Beside the nut openings of a passive server heatsink, short fins surround a single 6 mm heat pipe, and each sheds about 1.5 W into air that runs along x at some 6 m/s. Taking x from the pipe's axis and z from the top of the nickel-plated base, the pipe passes at z = 46.5 and is pushed in from behind after the fins are stacked at 1.6 mm pitch; each fin is soldered to the pipe and the base, must stay attached to its neighbours before that, and should keep the air from escaping upward. It may reach 10 mm from the pipe toward the nut, 15 mm the other way and 59 mm up, and 480,000 are needed a year.

At 480,000 a year this is a job for a progressive die. The strip is 0.3 mm aluminium 1050-H14, nickel plated beforehand so that solder wets it. At 1.6 mm pitch that leaves 81% of the face open.

The fin is 18 mm wide, 9 each side of the pipe, and 57.5 mm high. Its foot and roof are folded toward the next fin and butt on that fin's fold. The fold sets the pitch, closes the channel's top and gives the foot a flat to solder.

The pipe's hole is 6.1 mm, with a collar 0.75 mm high that offers more solder length than a bare 0.3 mm edge. The collar points forward, so a pipe coming from behind meets its flared mouth. A keyhole 2 mm wide above the pipe lets a needle lay paste on it.

At foot and roof a strap ends in a loop that closes round the next fin's tongue, so the stack leaves the press as a block.

CAD program (CadQuery, mm):

```python
"""Outer fin."""

from math import sqrt
import cadquery as cq

WIDTH = 126.8
HEIGHT = 64
BORE = 6.1
END_X = 54.4
HIGH_Z = 53
BASE_T = 6.5
FIN_T, FIN_PITCH, FIN_BEND, FIN_CORNER = 0.3, 1.6, 0.3, 2
FIN_H, FOLD = HEIGHT - BASE_T, FIN_BEND + FIN_T
FLANGE = FIN_PITCH + FOLD - sqrt(FOLD ** 2 - FIN_BEND ** 2)  # it butts on the next fin's fold
PASTE_D, PASTE_UP = 2, 4.85  # keyhole in every fin: a needle lays solder paste on the pipe
COLLAR_H = 0.75
TIE_W, TIE_CUT = 14, 0.2  # the cut that frees a fin from its strip leaves a band along each air face
TRACK_W, TRACK_SINK, TRACK_RELIEF = 4, 0.5, 0.3
STRAP_W, LOOP_W, LOOP_L = 3.2, 2, 2.65
TONGUE_W, EYE_W, EYE_L, WINDOW_W, WINDOW_L = 0.9, 1.1, 2.25, 2.2, 1.1
UP = (True, False, False)

SIDE_X = WIDTH / 2 - END_X
PIPE_Z = HIGH_Z - BASE_T


def fold(x0, x1, reach):
    """A fin's edge, folded toward the next fin."""
    outer, inner = FOLD - FOLD * sqrt(0.5), FOLD - FIN_BEND * sqrt(0.5)
    return (
        cq.Workplane("YZ", origin=(x0, 0, 0))
        .moveTo(0, FOLD)
        .threePointArc((outer, outer), (FOLD, 0))
        .lineTo(reach, 0)
        .lineTo(reach, FIN_T)
        .lineTo(FOLD, FIN_T)
        .threePointArc((inner, inner), (FIN_T, FOLD))
        .close()
        .extrude(x1 - x0)
    )


def collar():
    """It points the way its pipe is pushed in, so that the pipe meets the flared mouth."""
    r = BORE / 2
    return (
        cq.Workplane("XY", origin=(0, 0, PIPE_Z))
        .polyline([(r + FIN_T, FIN_T), (r + FIN_T, -COLLAR_H), (r, -COLLAR_H), (r, 0)])
        .close()
        .revolve(360, (0, 0, 0), (0, 1, 0))
    )


def closed_lock():
    def block(width, length, height=FOLD):
        return cq.Workplane("XY").box(width, length, height, centered=UP)

    outline = (
        block(STRAP_W, FLANGE)
        .union(block(LOOP_W, LOOP_L))
        .cut(block(WINDOW_W, WINDOW_L))
        .cut(block(EYE_W, EYE_L))
        .union(block(TONGUE_W, FOLD))
    )
    return (
        fold(-STRAP_W / 2, STRAP_W / 2, LOOP_L)
        .intersect(outline)
        .union(block(STRAP_W, FIN_T, TRACK_RELIEF).translate((0, 0, FOLD)))
    )


def folded(x):
    """The foot or the roof, out to x on both sides: two flanges with a lock between them."""
    return (
        fold(-x, -TRACK_W / 2, FLANGE)
        .union(fold(TRACK_W / 2, x, FLANGE))
        .union(closed_lock().translate((0, 0, TRACK_SINK)))
    )


foot = folded(SIDE_X)
roof = folded(SIDE_X - FIN_CORNER).rotate((0, 0, FIN_H / 2), (0, 1, FIN_H / 2), 180)

plate = (
    cq.Workplane("XZ", origin=(0, 0, FIN_H / 2))
    .rect(2 * SIDE_X, FIN_H - 2 * FOLD)
    .extrude(-FIN_T)
    .edges("|Y and >Z")
    .fillet(FIN_CORNER)
)
tracks = (
    cq.Workplane("XZ")
    .pushPoints([(0, 0), (0, FIN_H)])
    .rect(TRACK_W, 2 * (FOLD + TRACK_SINK + TRACK_RELIEF))
    .extrude(-FIN_T)
)
ties = (
    cq.Workplane("XZ")
    .pushPoints([(-SIDE_X, FIN_H / 2), (SIDE_X, FIN_H / 2)])
    .rect(2 * TIE_CUT, TIE_W)
    .extrude(-FIN_T)
)
pipe = cq.Workplane("XZ", origin=(0, 0, PIPE_Z)).circle(BORE / 2 + FIN_T).extrude(-FIN_T)

# keyholes
keyhole = (
    cq.Workplane("XZ", origin=(0, 0, PIPE_Z + PASTE_UP / 2))
    .slot2D(PASTE_UP + PASTE_D, PASTE_D, 90)
    .extrude(FIN_PITCH, both=True)
)

result = (
    plate.cut(tracks)
    .cut(ties)
    .cut(pipe)
    .union(collar())
    .union(foot)
    .union(roof)
    .cut(keyhole)
)
```
